The electronics of a spraying drone need a floor that also closes the top of its frame. The origin is the frame's centre, y to the rear. The frame is open over 200 x 290 mm. It offers M5 threads at (±95, ±160) and small screw holes at (±115, ±52), with a foam gasket to be squeezed from 1.5 to 1 mm. A canopy 304 mm wide, from y -208 to 202, seals on top, with screws from below at (±158, ±70). Two boards have screws at (±43, -78 and -12) and (±43, 14 and 70); two radars, with screws at (±50, -160) and (±50, 180), a radio, with screws at (±40, 138), and two 12 mm antenna masts, at (0, -118) and (0, 96), stand here too. A camera hangs below, its plug at (0, -192) and a screw 14 mm to each side, four aerials at (±139, ±34). Cables go down into the frame. The rotors shake it at up to 82 Hz. Wet outside; 3,000 a year.

So many mounting points on one thin plate call for a moulding, and PC-ABS stays tough and fairly flat. The plate is 2 mm thick. Alone it would drum, so a grid of ribs 12 mm deep and 1.5 mm thick hangs into the frame's opening. I estimate the first resonance at 100 Hz, above the 82 Hz excitation; it needs a shake test.

Posts 9 mm high carry the boards and modules, with holes for thread-forming screws, and two sockets 14 mm deep hold the masts. Pads 1 mm high round the frame and canopy screws stop each gasket at its set squeeze. They are plastic, so the screws need a torque limit: 1 N m on an M5 screw gives about 1 kN, 23 MPa under its head, but 4 N m would give 94 MPa and crush the PC-ABS, which yields near 50. The small screws' torque must be set by trial. Two windows, 32 x 132 mm, let cables down between the ribs. Ears at the sides carry the canopy screws outside its sealed edge. The eight frame screws and the camera's two pass through inside that edge, from gaps that get wet, and only their heads shut the holes. Bare, they would let water creep in to the boards, so all ten heads are bedded in neutral-cure silicone. I chose an alkoxy grade, because oxime ones can stress-crack polycarbonate. It needs a day to cure before the drone gets wet, and must be renewed whenever a screw comes out.

The model, in FreeCAD:

```python
"""Deck. The plate's underside lies at z = 0, 31 mm above the frame's centre."""

import math
import FreeCAD as App
import Part
from FreeCAD import Vector

DRAFT = 1
BORE_DRAFT = 0.6
CLEAR = {2.9: 3.4, 3: 3.4, 4: 4.5, 5: 5.5, 6: 6.6, 8: 8.4}  # clearance holes by screw
GASKET_SET = 1
PILOT = 2.3  # for ST2.9 thread-forming screws
SIDES = (1, -1)
FRAME_X, FRAME_Y, FRAME_Z = 115, 160, 712
BEAM_H = 60
FRAME_TOP = FRAME_Z + BEAM_H / 2
COVER_SCREW_IN = 20
RIM_SCREW_Y = 52
SHELL = 2
DECK_Z = FRAME_TOP + GASKET_SET
STOP_D = 10
RIM_SCREWS = [(i * FRAME_X, j * RIM_SCREW_Y) for i in SIDES for j in SIDES]
COVER_SCREWS = [(i * (FRAME_X - COVER_SCREW_IN), j * FRAME_Y) for i in SIDES for j in SIDES]
DECK_TOP = DECK_Z + SHELL
POST_L = 9
POST_OUT = 6.5
CANOPY_Z = DECK_TOP + GASKET_SET
CANOPY_TOP = 874
CANOPY_R = 9
CANOPY_RINGS = [(CANOPY_Z, 152, -208, 202, (90, 54), (50, 40)), (822, 147, -201, 195, (85, 51), (50, 40)), (CANOPY_TOP, 112, -50, 172, (60, 36), (35, 28))]
CANOPY_SCREWS = [(i * 158, j * 70) for i in SIDES for j in SIDES]
DECK_WINDOWS = [(s * 76, 0, 32, 132) for s in SIDES]
DECK_RIM, DECK_GRID, DECK_RIB_T, DECK_RIB_H = (95, 138), (56, 70), 1.5, 12  # ribs lift the deck's first mode to 100 Hz, over the blades' 82
FLIGHT_BOARD = ((0, -45), (96, 76), [(i * 43, j * 33) for i in SIDES for j in SIDES])
SPRAY_BOARD = ((0, 42), (96, 66), [(i * 43, j * 28) for i in SIDES for j in SIDES])
RADAR, RADAR_Y = (90, 20, 58), (-160, 180)
RADIO, RADIO_Y = (70, 36, 16), 138
MASTS = [(0, -118, 34), (0, 96, 150)]
MAST_D = 12
MAST_SOCKET = 14
AERIALS = [(s * 139, y) for y in (-34, 34) for s in SIDES]
GIMBAL_Y = -196
NECK_HOLE = 13


def tan(degrees):
    return math.tan(math.radians(degrees))


def round_corners(plate, radius):
    """The plate with its upright edges rounded."""
    return plate.makeFillet(radius, [e for e in plate.Edges if e.BoundBox.ZLength > SHELL / 2])


def discs(points, diameter, z, height):
    """Equal upright cylinders from a level."""
    return [Part.makeCylinder(diameter / 2, height, Vector(x, y, z)) for x, y in points]


def panel(length, width, radius, at):
    """A rectangle with round corners, as thick as the shell."""
    x, y = at
    box = Part.makeBox(length, width, SHELL, Vector(x - length / 2, y - width / 2, 0))
    return round_corners(box, radius)


def peg(start, diameter, length, draft):
    """A round boss or hole upward from a point, narrowing by its draft."""
    return Part.makeCone(diameter / 2, diameter / 2 - length * tan(draft), length, Vector(*start))


def rib(length, width, at):
    """A rib down from the plate's underside, narrowing by its draft."""
    x, y = length / 2, width / 2
    inset = DECK_RIB_H * tan(BORE_DRAFT)
    wedge = Part.makeWedge(-x, 0, -y, inset - y, inset - x, x, DECK_RIB_H, y, y - inset, x - inset)
    return wedge.rotated(Vector(0, 0, 0), Vector(1, 0, 0), -90).translated(Vector(at[0], at[1], 0))


def octagon(row):
    _, half, front, rear, (fx, fy), (rx, ry) = row
    right = [(half - fx, front), (half, front + fy), (half, rear - ry), (half - rx, rear)]
    return [Vector(x, y, 0) for x, y in right + [(-x, y) for x, y in right[::-1]]]


def placed_holes(layout):
    (x, y), _, holes = layout
    return [(x + u, y + v) for u, v in holes]


def ears(size, y):
    return [(s * (size[0] / 2 + 5), y) for s in SIDES]


DECK_POSTS = placed_holes(SPRAY_BOARD) + [p for y in RADAR_Y for p in ears(RADAR, y)] + ears(RADIO, RADIO_Y)
GIMBAL_SCREWS = [(s * 14, GIMBAL_Y + 4) for s in SIDES]
GIMBAL_PLUG = (0, GIMBAL_Y + 4)


def canopy_plan():
    """The canopy's foot with its four ears, as thick as the shell."""
    corners = octagon(CANOPY_RINGS[0])
    foot = Part.Face(Part.makePolygon(corners + corners[:1]))
    # offset with sharp corners, so the rounding grows by the same 1 mm
    plate = round_corners(foot.makeOffset2D(1, 2).extrude(Vector(0, 0, SHELL)), CANOPY_R + 1)
    return plate.fuse([panel(18, 16, 4, (x - math.copysign(3, x), y)) for x, y in CANOPY_SCREWS]).removeSplitter()


solids = []
cuts = []

for x, y in placed_holes(FLIGHT_BOARD) + DECK_POSTS:
    solids.append(peg((x, y, SHELL), POST_OUT, POST_L, DRAFT))
    cuts.append(Part.makeCylinder(PILOT / 2, POST_L, Vector(x, y, SHELL)))

# pads round a cover's screws, which leave its gasket squeezed by a third
# the heads of these eight screws and the camera's two are bedded in silicone
for points, size, hole in ((COVER_SCREWS, STOP_D, CLEAR[5] + 0.5), (RIM_SCREWS, POST_OUT + 1, CLEAR[2.9] + 0.4)):
    solids += discs(points, size, -GASKET_SET, GASKET_SET)
    cuts += discs(points, hole, -SHELL, 2 * SHELL)

solids.append(peg((0, 0, SHELL), 4.2, MAST_SOCKET, BORE_DRAFT))  # the sprue, cut level with the mast sockets

(rim_x, rim_y), (grid_x, grid_y) = DECK_RIM, DECK_GRID
for s in SIDES:
    along = [(0, 2 * rim_y, s * x, 0) for x in (rim_x, grid_x)] + [(0, rim_y - grid_y, 0, s * (rim_y + grid_y) / 2)]
    for length, width, x, y in along + [(2 * rim_x, 0, 0, s * y) for y in (rim_y, grid_y)]:
        solids.append(rib(length + DECK_RIB_T, width + DECK_RIB_T, (x, y)))

solids += discs(CANOPY_SCREWS, POST_OUT, SHELL, CANOPY_Z - DECK_TOP)  # stops that leave the gasket squeezed by a third

for x, y, _ in MASTS:
    solids.append(peg((x, y, SHELL), MAST_D + 5, MAST_SOCKET, DRAFT))
    cuts.append(peg((x, y, SHELL), MAST_D + 0.1, MAST_SOCKET, -BORE_DRAFT))

for x, y, width, length in DECK_WINDOWS:
    cuts.append(panel(width, length, 10, (x, y)))

for points, size in ((CANOPY_SCREWS, CLEAR[2.9]), (AERIALS, 6.5), (GIMBAL_SCREWS, CLEAR[3]), ([GIMBAL_PLUG], NECK_HOLE)):
    cuts += discs(points, size, -2 * SHELL, 4 * SHELL)

result = canopy_plan().fuse(solids).removeSplitter().cut(cuts).removeSplitter()
Part.show(result)
```
